We need the foot that holds a small robot arm's post upright on a bench. Two a year.

The post is a 10 mm square tube. It has two 3.4 mm holes right through from back to front, 6.5 and 26.5 mm above the bench. M3 × 20 bolts enter them from behind through a 2.5 mm strap, so 7.5 mm of each bolt comes out at the front.

The bench has two M5 threaded holes, 44 mm apart, one on each side of the post. Their line runs 4 mm in front of the post's centre. Leave room for the screw heads, 8.5 mm across.

Someone may pull with 10 N in any direction, up to 516 mm above the bench. The post must not turn or rock. Indoor use.

The pull gives 10 × 0.516 = 5.2 N m at the bench, so the foot has to grip the post over some height. I make it an upright 32 mm high on a base of 56 × 18 × 6 mm.

The post sits in a slot 10.2 mm wide, open at the back, so it goes in from the side its bolts come from. The slot's cheeks, 4.9 mm thick, keep it from turning. The wall in front is 8 mm thick and threaded M3 right through, which uses all 7.5 mm of the bolts and needs no nuts.

The bench holes are 5.5 mm. Fillets of 4 mm join upright and base and end 14 mm from the centre; the M5 heads begin at 17.75 mm.

For two a year I mill it from a block of aluminium 6061-T6, drill it in a jig and anodise it black.

The model, in CadQuery:

```python
"""Foot."""

import cadquery as cq

POST = 10
FOOT_L, FOOT_T, FOOT_W, FOOT_H, FOOT_FRONT = 56, 6, 20, 32, 8
FOOT_FILLET, FOOT_SLOT, FOOT_SCREWS_AT = 4, POST + 0.2, 16.5
STRAP_PITCH = 20
BENCH_HOLE, BENCH_PITCH = 5.5, 44  # M5 bench screws

FOOT_SCREWS = [(0, FOOT_SCREWS_AT + side * STRAP_PITCH / 2) for side in (1, -1)]
BENCH_SCREWS = [(side * BENCH_PITCH / 2, -FOOT_FRONT / 2) for side in (1, -1)]

outline = cq.Workplane("XZ", origin=(0, POST / 2, 0))
foot = (
    outline.center(0, FOOT_T / 2).rect(FOOT_L, FOOT_T).extrude(POST + FOOT_FRONT)
    .union(outline.center(0, FOOT_H / 2).rect(FOOT_W, FOOT_H).extrude(POST + FOOT_FRONT))
    .edges("|Y")
    .edges(cq.selectors.BoxSelector((-FOOT_W, -FOOT_L, FOOT_T - 1), (FOOT_W, FOOT_L, FOOT_T + 1)))
    .fillet(FOOT_FILLET)
)
foot = foot.cut(cq.Workplane("XY").box(FOOT_SLOT, POST, 2 * FOOT_H))
foot = foot.cut(
    cq.Workplane("XZ", origin=(0, -POST / 2, 0)).pushPoints(FOOT_SCREWS).circle(3 / 2).extrude(FOOT_FRONT)
)
foot = foot.cut(cq.Workplane("XY").pushPoints(BENCH_SCREWS).circle(BENCH_HOLE / 2).extrude(FOOT_T))

result = foot
```
